- Keeps a pump drawer level while it is pulled forwards out of a rack unit, until it is 150 mm out and a second hand takes it.
- Datum: x to the right from the right face of a vertical steel partition; heights from the unit's underside; depths from the drawer face's rear side.
- Drawer: 8 kg, centre of mass 140 mm deep. Its left wall stands at x = 29 to 30.5, is 164 mm high, and ends 233 mm deep.
- The drawer slides on runners whose front ends are 10 mm deep.
- A spring catch on the drawer's left wall reaches 162 mm high and must pass.
- The partition's top flange begins at 173 mm.
- Two drawers per unit, each with its own partition: 2,000 pieces a year.

Pulled out 150 mm, the drawer's weight lies 20 mm in front of the runners, and its rear corner is 73 mm behind their ends. The corner then pushes up with 80 × 20 / 73 = 22 N. That is little, so an angle of 1.5 mm galvanised sheet is enough, punched and folded once.

Its ledge has its underside at 164.5 mm, 0.5 mm above the drawer and above the spring catch. It reaches 42 mm from the partition, 13 mm past the drawer's outer side, so the wall's edge stays under it. The other leg hangs 17 mm down the partition and takes three rivets, at 40, 130 and 220 mm deep.

The guide runs from 12 to 240 mm deep, so it covers the drawer's rear corner all the way out.

The model, in OpenSCAD:

```openscad
// Pump guide. Lies on a divider, the partition, and keeps a pump drawer level on its way out.
//
// The partition's right face, from which the brief counts x, is at x = -6 here.

$fn = 96;

T = 1.5;
TRAY_TOP = 164;
PUMP_GUIDE_Y = [40, 130, 220];
PUMP_GUIDE_Z = 155;

DIVIDER_WEB = -7.5;
PUMP_GUIDE_RIVETS = [for (y = PUMP_GUIDE_Y) [y, PUMP_GUIDE_Z]];

x = DIVIDER_WEB + T;
under = TRAY_TOP + 0.5;
start = 12;
end = 240;

function arc(centre, r, from, to, steps = $fn / 4) =
    [for (i = [0 : steps])
        let (a = from + (to - from) * i / steps)
        centre + r * [cos(a), sin(a)]];

// Sheet folded along a right-angled line, inside radius T
module guide() {
    bend = [x + 2 * T, under - T];

    translate([0, end, 0])
        rotate([90, 0, 0])
            linear_extrude(end - start)
                polygon(concat(
                    [[x, PUMP_GUIDE_Z - 6]],
                    arc(bend, 2 * T, 180, 90),
                    [[x + 42, under + T], [x + 42, under]],
                    arc(bend, T, 90, 180),
                    [[x + T, PUMP_GUIDE_Z - 6]]
                ));
}

module rivet_holes() {
    for (p = PUMP_GUIDE_RIVETS)
        translate([DIVIDER_WEB, p[0], p[1]])
            rotate([0, 90, 0])
                cylinder(d = 3.3, h = 3 * T);
}

difference() {
    guide();
    rivet_holes();
}
```
